The battery of our racing quadcopter is strapped up against the underside of a flat carbon plate, and it must neither slide nor rest on the screw heads there. Please design what goes between.

From the plate's centre, x across and y along the craft, the heads are:
- 5.7 mm wide and 1.65 high at (±15.25, ±15.25) and at (0, 27)
- 4.7 mm wide and 1.4 high at (±16.25, ±29)

The strap comes through two slots whose inner edges are at x = ±10.75, for 9.25 mm each way in y. The pack is 34 mm wide, 76 mm long and lies along y. The plate ends at y = ±31 in the middle.

The craft lands on its pack, so the other 345 g rests on this piece. Expect damp grass and dust. One per craft, 1,000 a year.

The tallest head is 1.65 mm, so a 3 mm sheet keeps the pack 1.35 mm clear of it. EPDM rubber grips the pack's wrap and stands weather. It is self-adhesive and die-cut, since the shape is flat.

The outline follows the gaps between the heads. A 21 mm wide middle passes between the strap slots. Beyond them it widens to 38 mm between the two rows of screws, which supports the pack out to its edges. Two tongues at each end run on to y = ±31, for steadiness lengthwise.

A 7 mm notch clears the single screw at (0, 27). I repeat it at the other end, so the pad can be stuck on either way round. The area is nearly 1,500 mm², so the 3.4 N above it presses at only about 2 kPa.

The model, in CadQuery:

```python
"""Grip pad."""

import cadquery as cq

grip_t = 3  # the pad reaches to the battery's edges between the screw heads, and keeps it off them
grip_end = [(10.5, 19, 2), (19, 19, 1.5), (19, 26, 1.5), (13, 26, 1.5), (13, 31, 1.5), (3.5, 31, 1.5), (3.5, 23.5, 3)]


def mirrored(side):
    """The whole outline, from its corners on the +x side."""
    return [*side, *[(-x, y, r) for x, y, r in reversed(side)]]


def grip_outline():
    return mirrored([*[(x, -y, r) for x, y, r in reversed(grip_end)], *grip_end])


corners = grip_outline()
pad = cq.Workplane("XY").polyline([(x, y) for x, y, r in corners]).close().extrude(grip_t)
for x, y, r in corners:
    pad = pad.edges(cq.selectors.NearestToPointSelector((x, y, grip_t / 2))).fillet(r)

result = pad
```
